When a heavy robot's lower arm swings too far, an iron dog on it runs against fixed lugs. A cushion on the dog has to soften the blow in both directions.

Measured from the shoulder axis:
- Dog: from 228 to 283 mm radius, tapering from 72 to 40 mm wide, and 51 mm long along the axis, with its corners rounded to 6 mm. Its outer end has two M6 threads, 22 mm apart across its width and 20 mm in from its free end.
- Each lug carries a buffer of polyurethane, 95 Shore A, 40 mm across and 15 mm thick, centred at 254 mm radius and 20 mm in from the dog's free end.
- A fixed drum of 220 mm radius lies inside.
- Load: 15 kN at rest on a stop; about 125 kN in a full-speed overrun, taken up in some 30 mm together with the buffer.
- Indoors, with some grease. Replaceable with hand tools.
- 200 a year.

Rubber bolted to one side of the dog would load its screws from the other side. I let the pad sit astride the dog instead, so iron backs the cushion both ways and the screws only have to keep it on. It slides on from the dog's free end.

On a dog that tapers from 72 to 40 mm, a blow would squeeze the pad off: the dog's flank and the lug's face would open outward by some 30°. With greased faces (friction 0.1) an overrun would drive the pad outward with about 35 kN, which is some 50 MPa of shear in the 6 mm under the washers, and tear it. So I ask the lower arm's designer to let the dog's flanks run radially instead, 50 mm apart at 228 mm radius and 62 mm at 283 mm, which leaves the dog no weaker. The pad's slot is drawn to suit and doesn't fit the tapered dog, so arm and pad must change together. Flank and lug then open by about 12° at the first touch and by under 6° at the end of an overrun. Friction of 0.1 on both faces holds up to 11°, so the pad stays put as soon as the squeeze has begun.

It is a 30° sector from 234 to 298 mm radius, 40 mm thick, which covers the whole buffer. At the buffer's radius there are about 40 mm of the same polyurethane on each side of the dog. With the buffer that makes 55 mm, of which an overrun uses some 30. That is a hard squeeze, to be tested. At rest, 15 kN on the buffer's face is about 12 MPa.

Over the dog's end the pad is 15 mm thick. Counterbores leave 6 mm under the washers, and 9.7 mm holes grip 10 mm steel sleeves of that length, so the screws tighten on steel. Milling from cast slab needs no mould.

CAD program (CadQuery, mm):

```python
"""Stop pad."""

import math
import cadquery as cq


def polar(r, angle):
    return r * math.cos(math.radians(angle)), r * math.sin(math.radians(angle))


DOG_EDGE = 6
SHOULDER_DOG_R, SHOULDER_DOG_HALF = (228, 283), (25, 31)  # radii, and its half width at each; its flanks run radially, so that a blow can't squeeze the pad off
SECTOR_R, SECTOR_HALF, SECTOR_T, SECTOR_SCREWS = (234, 298), 15, 40, [(-11, 0), (11, 0)]
SECTOR_SLEEVE, SECTOR_WASHER = (6.4, 10, 6), (6.4, 18, 1.6)  # bore, outside, length; the washer is ISO 7093
SECTOR_HOLE = 9.7  # the pad grips its sleeves
SHOULDER_DOG = [(SHOULDER_DOG_R[k], side * SHOULDER_DOG_HALF[k]) for k, side in ((0, -1), (1, -1), (1, 1), (0, 1))]

SECTOR_SEAT_R = SHOULDER_DOG_R[1] + SECTOR_SLEEVE[2]

inner, outer = SECTOR_R

dog = (
    cq.Workplane("XY")
    .polyline(SHOULDER_DOG)
    .close()
    .extrude(SECTOR_T)
    .edges("|Z and >X")
    .fillet(DOG_EDGE)
)

pad = (
    cq.Workplane("XY")
    .moveTo(*polar(inner, -SECTOR_HALF))
    .lineTo(*polar(outer, -SECTOR_HALF))
    .threePointArc((outer, 0), polar(outer, SECTOR_HALF))
    .lineTo(*polar(inner, SECTOR_HALF))
    .threePointArc((inner, 0), polar(inner, -SECTOR_HALF))
    .close()
    .extrude(SECTOR_T)
    .cut(dog)
    .copyWorkplane(cq.Workplane("YZ", origin=(outer, 0, SECTOR_T / 2)))
    .pushPoints(SECTOR_SCREWS)
    .cboreHole(SECTOR_HOLE, SECTOR_WASHER[1] + 1, outer - SECTOR_SEAT_R)
)

result = pad
```
